Each flap servo of a drone is carried on a hatch in the wing's underside, and this part, inside the 1.4 mm sandwich wall, gives that hatch its seat and its screw threads. The hatch is 69.9 x 60.5 mm and 1.6 mm thick, in a window 1 mm larger each way; from its middle, four 2.2 x 6.5 mm thread-forming screws sit at 30.45 mm along and 11 mm across, and the servo with its lugs, 55.5 mm across, must pass inward. A stalled servo pulls its pushrod with 83 N across the hatch, 14 mm outside the seat. Two per aircraft make 40 a year.

The sandwich wall is too thin and soft for screws, so they need a frame of their own. It is a flat ring with four bosses, printed in PA12, which takes thread-forming screws well.

The ring is 2 mm thick and 81.9 x 68.5 mm outside. It overlaps the wall by 5.5 mm at the ends and 3.5 mm at the sides, which is its bonding surface. The opening is 51.9 x 57.5 mm, so the servo's lugs pass with 1 mm to spare on each side and the hatch rests on 9 mm at each end.

The bosses stand 6 mm high and 6.4 mm across, with 1.7 mm pilot holes, so the screws reach 4.9 mm in. Their points take up 1.8 mm of that, which leaves 3.1 mm of full thread. The stalled servo tips the hatch with 83 x 14 = 1,160 N mm. Over the 22 mm between the screws, two of them share 53 N, or 26 N each. Round 3.1 mm of a 2.2 mm thread, 21 mm² of PA12 carries that at 1.2 N/mm², far below its strength.

The model, in OpenSCAD:

```openscad
// Flap servo frame.

$fn = 96;

NYLON = 2;
PILOT = 1.7;  // for thread-forming 2.2 screws

// Flap servo
ears = 54.5;
up = 10;
down = 26.7;
collar = 1.6;

SPLINE_H = 3.8;
SPLINE_FLOOR = 1.8;
eps = 0.01;

spline_top = up + collar + SPLINE_H;
servo_in_bay = -SPLINE_FLOOR - spline_top;

// Length and width of the servo's hatch, and the places of its screws from its centre.
inboard = servo_in_bay - down - 12;
outboard = 14;
long = outboard - inboard;
wide = ears + 6;
screws = [for (x = [-1, 1], y = [-11, 11]) [x * (long / 2 - 4.5), y]];

module rectangle_rounded(length, width, r) {
    offset(r = r)
        square([length - 2 * r, width - 2 * r], center = true);
}

module frame() {
    difference() {
        union() {
            linear_extrude(NYLON)
                difference() {
                    rectangle_rounded(long + 12, wide + 8, 6);
                    rectangle_rounded(long - 18, wide - 3, 1);
                }
            for (p = screws)
                translate(p)
                    cylinder(r = 3.2, h = 6);
        }
        for (p = screws)
            translate([p.x, p.y, -eps])
                cylinder(d = PILOT, h = 6 + 2 * eps);
    }
}

frame();
```
